- Shock absorber of one of the two landing skids under a drone that lands on grass. 50 a year.
- Datum: y aft from the aircraft's nose, z down from the keel to which it is fixed.
- The keel's underside is flat and 15 mm wide, from y 267 to 525.
- A thin nylon sole is bonded along the underside and follows its shape. It is screwed to the keel at y 274.5, and that screw's surroundings must stay free to y 283. The sole's rear end is free to rise.
- The aircraft weighs 4.2 kg and sinks at 1 m/s: 2.1 J, shared by two skids.
- Peak force on each keel at most 350 N.
- It may stand up to 20 mm below the keel.
- Wet grass, -10 to +35 °C.

Each skid has to absorb about 1 J without passing more than 350 N to a thin nylon keel. A steel or printed spring would store that energy and throw the aircraft up again; foam loses part of it. I choose closed-cell EVA, which doesn't soak up water from the grass.

With 15 mm of height and 15 mm of width, and a grade that gives 60 kPa when crushed by a quarter, I estimate a crush of 6 mm and a peak of 315 N. Such foam turns hard at about 60% crush, 9 mm here, so some 3 mm of travel is left. The figure depends on the foam's grade and on cold, so it is to be drop-tested.

The block runs from y 288 to 523, clear of the sole's screw. Its underside slopes up at the front to ride over tussocks and rises a little at the heel, with 12 mm radii that the sole can follow. All the shape is in the side view, so it is laser-cut from 15 mm sheet in one pass. Contact cement holds it on both faces.

The part in build123d (millimetres):

```python
"""Skid foam."""

from functools import cache
from build123d import *

BACK = 175  # height of the rectangle that trims the block's front; LENGTH is its length, and both reach well past the block
LENGTH = 990
SKID_W = 15
SKID_H = 15
SKI_T = 1.5
SKI_BEND = 12
KEEL_Z = SKID_H + SKI_T
SKI = ((267, KEEL_Z), (282, KEEL_Z), (303, SKI_T), (505, SKI_T), (523, 7))  # y, z of its upper side
SKID_NOSE = 288


@cache
def make_skid_foam():
    """Closed-cell EVA between the keel and the sole (the ski), which takes the landing. Here z runs up from the sole's underside; the keel is at 16.5."""
    with BuildPart() as foam:
        with BuildSketch(Plane.YZ) as side:
            Polygon(*SKI[1:], (SKI[-1][0], KEEL_Z), align=None)
            fillet(side.vertices().group_by(Axis.Y)[0], SKI_BEND)
            with Locations((SKID_NOSE, 0)):
                Rectangle(LENGTH, BACK, align=Align.MIN, mode=Mode.INTERSECT)
        extrude(amount=SKID_W / 2, both=True)
    return foam.part


result = make_skid_foam()
```
